In a spreader's drive, this part turns the conical sweep of a steel pin into a swing. Measure from the centre where its two axes cross at right angles. On one axis sit two ball bearings, 62 mm outside and 16 mm wide, starting 99.5 mm out on each side; screw heads behind them reach 129.4 mm, and a 62 x 8 mm cap closes each end. On the other axis is a hardened 20 mm pin, 70 mm long, its tip 218 mm out; the turning part that it enters begins at 196 mm. The pin takes 1.5 kN sideways at 208 mm, reversing nine times a second. The part rocks 28 degrees up and down under a dish whose underside rises from 46 mm height at 65 mm radius to 81 mm at 112 mm. Bearings need regreasing. 800 a year.

A half ring with an eye at each end and a nose in the middle joins the three seats around whatever swings inside. Ductile iron suits the curved shape and the reversing load. It is sand cast, then bored so that the axes meet within 0.1 mm.

The ring runs from 100 to 128 mm radius and is 22 mm high, with rounded edges. At 28 degrees of rock it passes a few millimetres under the dish, so it cannot be much taller.

The pin is pressed 38 mm into the nose, in a bore 0.04 mm under its size. At the bore's floor the 34 mm nose sees 1.5 kN x 60 mm, about 26 MPa. Flat webs spread that sideways load into the ring.

The eyes are bored to 133 mm out, which leaves room for the screw heads under the caps. An M8 hole in each eye leads grease into that room.

CAD program (FreeCAD, mm):

```python
"""Yoke."""

import math

import FreeCAD as App
import Part
from FreeCAD import Vector

B6206 = (30, 62, 16)
NEEDLE = (20, 26, 18)
TIGHT = 0.01
PRESS_TIGHT = 0.04
LEAD_IN = 0.8  # chamfer at the mouth of a seat
YOKE_IN, YOKE_OUT, YOKE_T, EYE_R, EYE_IN, EYE_SEAT, EYE_OUT, NOSE_R, NOSE_END, STUB_L, STUB_END = 100, 130, 22, 41, 96.5, 99.5, 133, 17, 186, 70, 218
NIPPLE_THREAD = 10

ORIGIN = Vector(0, 0, 0)
X, Y, Z = Vector(1, 0, 0), Vector(0, 1, 0), Vector(0, 0, 1)


def both_sides(corners):
    """Corners at +y, followed by their mirror images."""
    return corners + [(x, -y) for x, y in corners[::-1]]


def polygon_face(points):
    """A flat face through the points."""
    return Part.Face(Part.makePolygon(points + points[:1]))


def turned(profile):
    """A solid about Y through (radius, y) corners."""
    return polygon_face([Vector(r, y, 0) for r, y in profile]).revolve(ORIGIN, Y, 360)


def seat(d, mouth, floor):
    """The room of a seat along Y, with a chamfered mouth."""
    r = d / 2
    return turned([(0, floor), (r, floor), (r, mouth - LEAD_IN), (r + LEAD_IN + 1, mouth + 1), (0, mouth + 1)])


def grease_holes(places, depth):
    """M8 threads for nipples in the +x side of the eyes, drilled on into the room behind."""
    holes = []
    for y, z in places:
        start = Vector(EYE_R + 1, y, z)
        thread = Part.makeCylinder(8 / 2, NIPPLE_THREAD + 1, start, -X)
        holes.append(thread.fuse(Part.makeCylinder(6.8 / 2, depth + 1, start, -X)))
    return holes


def circles_at(shape, axis, places):
    """Round edges whose centres lie at one of the places along the axis."""
    return [
        e for e in shape.Edges
        if isinstance(e.Curve, Part.Circle)
        and any(abs(e.Curve.Center.dot(axis) - p) < 1e-4 for p in places)
    ]


def drafted_plate(corners, h, angle):
    """A plate h to each side of XY, narrowing away from it; corners run counterclockwise."""
    base = [Vector(x, y, 0) for x, y in corners]
    n = len(base)
    inward = [Z.cross((base[(i + 1) % n] - base[i]).normalize()) for i in range(n)]
    inset = h * math.tan(math.radians(angle))
    faces = []
    for z in (-h, h):
        rim = []
        for i in range(n):
            a, b = inward[i - 1], inward[i]
            rim.append(base[i] + (a + b) * (inset / (1 + a.dot(b))) + Vector(0, 0, z))
        faces.append(polygon_face(rim))
        for i in range(n):
            j = (i + 1) % n
            faces.append(polygon_face([base[i], base[j], rim[j], rim[i]]))
    return Part.Solid(Part.Shell(faces))


def yoke_casting():
    middle, h = (YOKE_IN + YOKE_OUT) / 2, YOKE_T / 2
    section = polygon_face([
        Vector(0, y, z) for y, z in [
            (YOKE_IN, 0), (YOKE_IN + 1.5, -h), (YOKE_OUT - 3.5, -h), (YOKE_OUT - 2, 0),
            (YOKE_OUT - 3.5, h), (YOKE_IN + 1.5, h),
        ]
    ])
    bow = section.revolve(ORIGIN, Z, 180)
    bow = bow.makeFillet(6, circles_at(bow, Z, (-h, h)))
    eye = turned([(0, EYE_IN - 2.5), (EYE_R, EYE_IN + 1.5), (EYE_R, EYE_OUT), (0, EYE_OUT)])
    eye = eye.makeFillet(3, circles_at(eye, Y, (EYE_IN + 1.5,)))
    nose = turned(
        [(0, middle), (10, middle), (NOSE_R, NOSE_END - 44), (NOSE_R, NOSE_END), (0, NOSE_END)]
    ).rotated(ORIGIN, Z, 90)
    web = drafted_plate(both_sides([(-112, 55), (-140, 13), (-NOSE_END + 8, 8)]), h - 3, 5)
    return bow.fuse(eye).fuse(eye.mirror(ORIGIN, Y)).fuse(nose).fuse(web)


EYE_NIPPLES = [(side * (EYE_SEAT + B6206[2] + 4.8), 0) for side in (-1, 1)]

bearing_seat = seat(B6206[1] - TIGHT, EYE_OUT, EYE_SEAT)
stub_seat = seat(NEEDLE[0] - PRESS_TIGHT, NOSE_END, STUB_END - STUB_L)
if NEEDLE[1] > NEEDLE[0]:
    stub_seat = seat(NEEDLE[1] - PRESS_TIGHT, NOSE_END, STUB_END - STUB_L) if False else stub_seat
stub_seat = stub_seat.rotated(ORIGIN, Z, 90)

result = yoke_casting().cut(bearing_seat).cut(bearing_seat.mirror(ORIGIN, Y))
for hole in grease_holes(EYE_NIPPLES, 14):
    result = result.cut(hole)
result = result.cut(Part.makeCylinder(54 / 2, 2 * YOKE_OUT, Vector(0, -YOKE_OUT, 0), Y))
result = result.cut(stub_seat)  # the stub is pressed home
Part.show(result)
```
